We need the core of a DC magnet that closes a power contactor. It carries the flux through the coil and also carries the coil itself.

- One end stands against the underside of an 8 mm steel flange with a 17.5 mm hole on the core's axis. This flange is the only support.
- The other end carries a steel pole cap, 48 mm across and 10 mm thick, with a 9 mm countersunk hole in its middle. The cap's back must lie 175.5 mm from the flange.
- The coil's insulating tube slides over the core and has a bore of 40.5 mm.
- The steel frame that returns the flux has a section of 1,040 mm². The core should not be a tighter path.
- In service the axis lies 12° off horizontal, and the coil weighs about 7 kg.
- The armature strikes the cap up to 200 times an hour, through a 0.5 mm brass shim that is bolted to the armature.
- When the current stops, the flux must fall away.
- Make 1,500 a year.

The flux is steady, so the core can be solid; laminations would only help against alternating flux. Low-carbon S235 carries flux well and is easily demagnetised. In a closed steel circuit it would still keep much of its flux, but the gap that the brass shim leaves at the cap makes most of it fall away once the current stops.

A 40 mm bar leaves 0.25 mm all round in the coil's tube and has 1,257 mm² of section. The bar needs only facing, drilling and tapping at its two ends.

The flange end has an M16 thread, 26 mm deep. One large central bolt draws the full end face against the flange, which supports the overhanging coil and keeps the magnetic joint tight. Round that thread 1,257 − 201 = 1,056 mm² of steel remains, still more than the frame's 1,040.

The cap needs only an M8 thread, 16 mm deep. Both holes are drilled 6 to 8 mm deeper than they are tapped, to give the tap room.

The length of 175.5 mm sets the pole's position. Both ends have a 1 mm chamfer, which also leads the core into the coil.

CAD program (build123d, mm):

```python
"""Core."""

from build123d import *

YOKE_T = 8
WEB_H = 270
PIVOT_Z = 86
TAIL_DROP = 10
SHIM_T = 0.5
CORE_D = 40
CAP_T = 10
CORE_TAPS = ((16, 14, 26, 34), (8, 6.8, 16, 22))  # thread, drill, and their depths
POLE_Z = PIVOT_Z - TAIL_DROP + SHIM_T
CORE_L = WEB_H - YOKE_T - POLE_Z - CAP_T
DOWN = Rot(180, 0, 0)
UP, HANG = (Align.CENTER, Align.CENTER, Align.MIN), (Align.CENTER, Align.CENTER, Align.MAX)
CUT = Mode.SUBTRACT


def holes(d, depth, places):
    """Holes that go in along -z of each place."""
    with Locations(*places):
        Cylinder(d / 2, depth, align=HANG, mode=CUT)


with BuildPart() as p:
    Cylinder(CORE_D / 2, CORE_L, align=UP)
    chamfer(p.edges().filter_by(GeomType.CIRCLE), 1)
    for end, (thread, drill, tapped, drilled) in zip((Pos(0, 0, CORE_L), DOWN), CORE_TAPS):
        holes(thread, tapped, [end])
        holes(drill, drilled, [end])

result = p.part
```
